The turning ring that holds a robot's mop cloth; one per robot, 200,000 a year. Datum: floor and vertical axis, in mm.

It turns at 17 rpm on a fixed round collar, radius 72, between z 6.5 and 20.5. Three retainers reach under it at z 6.5, out to radius 75.5. A fixed tray lies above at z 20.5. It must float 2.5 down and 2 up from its rest. A 12-tooth pinion (module 1.25, shift 0.35, 20 degrees) drives it at 10:1 from radius 67.25, between z 13.3 and 20.7.

The cloth is a ring, 156 to 212 across, its top at z 5. Six hook patches, 20 x 28 x 1, hold it at radius 91.5. Housing screws at radius 88, at ±30 and ±150 degrees, must be reached through it.

A snag brings 0.28 N m. Bumps push it sideways. It gets wet, and only its weight presses the cloth.

Ten times the pinion's teeth is 120, a ring of 150 mm pitch diameter. I mould the teeth into the carrier, so ring and plate can't come apart. At a snag they see 0.28 N m / 75 mm = 3.7 N, which is little for ABS.

The inner flange runs on the collar with 0.4 mm of play a side. Its underside rests at z 9, 2.5 mm over the retainers, and the ring's top at 18.5, 2 mm under the tray. The wall between steps down to a flat plate, 210 mm across, just over the cloth.

The plate is 1.6 mm thick, stiffened by an upturned rim and twelve ribs. Patches sit in shallow recesses, so plate and cloth lie close together. Twelve 12 mm holes air the cloth, and four of them line up with the housing screws for a driver. The core forms teeth and ribs, so the injection mould opens straight.

CAD program (FreeCAD, mm):

```python
"""Pad carrier."""

import math
import FreeCAD as App
import Part
from FreeCAD import Vector

DRAFT = 1
SLIGHT_DRAFT = 0.6  # ribs, bores and running faces
RIB = 1.2
BLEND = 0.8  # on the corners of the large mouldings; where two walls meet, the outside has one wall more
ROOT = 0.5  # at the roots of ribs and bosses
HOUSING_SCREW_R = 88
TRAY_Z = 20.5
COLLAR_R = 72
COLLAR_Z = 6.5
COLLAR_GAP = 0.4
PILE_T = 4
BACKING_T = 1
PATCH_L, PATCH_W, PATCH_T, PATCH_CORNER, PATCH_R, PATCH_COUNT = 20, 28, 1, 3, 91.5, 6  # as thick as with its hooks sunk in the loops
CARRIER_D, CARRIER_Z, CARRIER_T, CARRIER_HOLES = 210, 5.4, 1.6, 12
CARRIER_DROP, CARRIER_RISE = 2.5, 2  # it lies on the pad by its weight, and follows a matted pile or an uneven floor so far
FLANGE_Z, RING_Z = COLLAR_Z + CARRIER_DROP, TRAY_Z - CARRIER_RISE
RING_MODULE = 1.25
PRESSURE_ANGLE = 20
SHIFT = 0.35
BACKLASH = 0.1
RING_TEETH = 120


def polar(radius, angle):
    return radius * math.cos(math.radians(angle)), radius * math.sin(math.radians(angle))


def lean(height, draft=DRAFT):
    return height * math.tan(math.radians(draft))


PATCH_ANGLES = [180 / CARRIER_HOLES + k * 360 / PATCH_COUNT for k in range(PATCH_COUNT)]


def around(shape, count, start=0.0):
    """Copies of a shape, evenly spaced about z."""
    return [shape.rotated(Vector(0, 0, 0), Vector(0, 0, 1), start + k * 360 / count) for k in range(count)]


def turned(points):
    """A section of (radius, z) points, revolved about z; a third number rounds that corner."""
    corners = [Vector(point[0], 0, point[1]) for point in points]
    ends, arcs = [], []
    for i, point in enumerate(points):
        corner = corners[i]
        if len(point) < 3:
            ends.append((corner, corner))
            arcs.append(None)
            continue
        blend = point[2]
        back = (corners[i - 1] - corner).normalize()
        ahead = (corners[(i + 1) % len(corners)] - corner).normalize()
        half = back.getAngle(ahead) / 2
        inward = (back + ahead).normalize()
        first = corner + back * (blend / math.tan(half))
        last = corner + ahead * (blend / math.tan(half))
        middle = corner + inward * (blend / math.sin(half) - blend)
        ends.append((first, last))
        arcs.append(Part.Arc(first, middle, last).toShape())
    edges = []
    for i, arc in enumerate(arcs):
        if arc:
            edges.append(arc)
        edges.append(Part.LineSegment(ends[i][1], ends[(i + 1) % len(ends)][0]).toShape())
    return Part.Face(Part.Wire(edges)).revolve(Vector(0, 0, 0), Vector(0, 0, 1), 360)


def rib(length, width, radius, root, end):
    """A rib along x, centred at this radius and drafted toward its end."""
    x, low, high = radius - length / 2, width / 2, width / 2 - lean(end - root, SLIGHT_DRAFT)
    section = Part.makePolygon([Vector(x, -low, root), Vector(x, low, root), Vector(x, high, end),
                                Vector(x, -high, end), Vector(x, -low, root)])
    return Part.Face(section).extrude(Vector(length, 0, 0))


def gear_gap(teeth, module, floor, top, blend, shift=0.0, addendum=1.0, dedendum=1.25, thinning=BACKLASH):
    """The gap on +x between involute teeth, drafted toward its floor and rounded there."""
    pitch, angle = module * teeth / 2, math.radians(PRESSURE_ANGLE)
    base, tip, root = pitch * math.cos(angle), pitch + (addendum + shift) * module, pitch - (dedendum - shift) * module

    def flank(radius, side):
        roll = math.acos(min(base / radius, 1))
        half = (math.pi / 2 + 2 * shift * math.tan(angle) - thinning) / teeth + math.tan(angle) - angle - math.tan(roll) + roll
        return Vector(*polar(radius, side * math.degrees(half)), 0)

    def drafted(radius):
        return turned([(0, floor), (radius - lean(top - floor, SLIGHT_DRAFT), floor, blend), (radius, top), (0, top)])

    start = max(base, root)
    gap = Part.makeBox(2 * (tip - root), 4 * module, top - floor, Vector(root, -2 * module, floor))
    for side in (-1, 1):
        circle = Part.Circle(*[flank(radius, side) for radius in (start, 0.6 * start + 0.4 * tip, tip)])
        gap = gap.common(drafted(circle.Radius).translated(circle.Center))
    # the seam is turned away from the gap
    return gap.common(drafted(tip).rotated(Vector(0, 0, 0), Vector(0, 0, 1), 180))


rim, plate, pitch = CARRIER_D / 2, CARRIER_Z + CARRIER_T, RING_MODULE * RING_TEETH / 2
flange, hub, bearing = FLANGE_Z + CARRIER_T, pitch + 2, COLLAR_R + COLLAR_GAP
tips, foot = pitch - (1 - SHIFT) * RING_MODULE, CARRIER_T / 4
tooth_gap = gear_gap(RING_TEETH, RING_MODULE, flange, RING_Z, foot, SHIFT, 1.4, 1.9, -2 * BACKLASH)  # the flanks run on past the tips

carrier = turned([(bearing, FLANGE_Z), (hub, FLANGE_Z, BLEND), (hub + lean(FLANGE_Z - CARRIER_Z), CARRIER_Z, BLEND + CARRIER_T), (rim - 1.5, CARRIER_Z), (rim, plate),
                  (rim - lean(3.5), plate + 3.5), (rim - 1.4, plate + 3.5), (rim - 1.5, plate, 1.5 * BLEND), (hub + 1.7, plate, BLEND), (hub + 1.7 - lean(RING_Z - plate), RING_Z),
                  (tips, RING_Z), (tips - lean(RING_Z - flange, SLIGHT_DRAFT), flange, foot), (bearing + 0.4, flange), (bearing, flange - 0.4)])

ribs = around(rib(rim - hub - 2, RIB, (hub + rim) / 2, plate, plate + 3), CARRIER_HOLES, 180 / CARRIER_HOLES)
carrier = carrier.fuse(ribs).removeSplitter()
# the blend runs on from the plate up the walls at both ends of each rib
roots = [e for e in carrier.Edges
         if isinstance(e.Curve, Part.Line) and all(abs(v.Z - plate) < 0.001 for v in e.Vertexes)]
carrier = carrier.makeFillet(ROOT, roots)

# air the pad, and pass a driver to the housing screws
hole = Part.makeCylinder(6, CARRIER_T, Vector(HOUSING_SCREW_R, 0, CARRIER_Z))
carrier = carrier.cut(around(hole, CARRIER_HOLES))

# the patches are sunk by 0.6, so that the plate lies only 0.4 over the cloth
patch_top = PILE_T + BACKING_T + PATCH_T
patch = Part.makeBox(PATCH_L + 1, PATCH_W + 1, patch_top - CARRIER_Z,
                     Vector(PATCH_R - (PATCH_L + 1) / 2, -(PATCH_W + 1) / 2, CARRIER_Z))
patch = patch.makeFillet(PATCH_CORNER + 0.5, [e for e in patch.Edges if e.BoundBox.ZLength > 0.3])
patch = patch.makeFillet(ROOT, [e for e in patch.Edges if e.CenterOfMass.z > patch_top - 0.001])
carrier = carrier.cut(around(patch, PATCH_COUNT, PATCH_ANGLES[0]))

carrier = carrier.cut(around(tooth_gap, RING_TEETH)).removeSplitter()

result = carrier
Part.show(result)
```
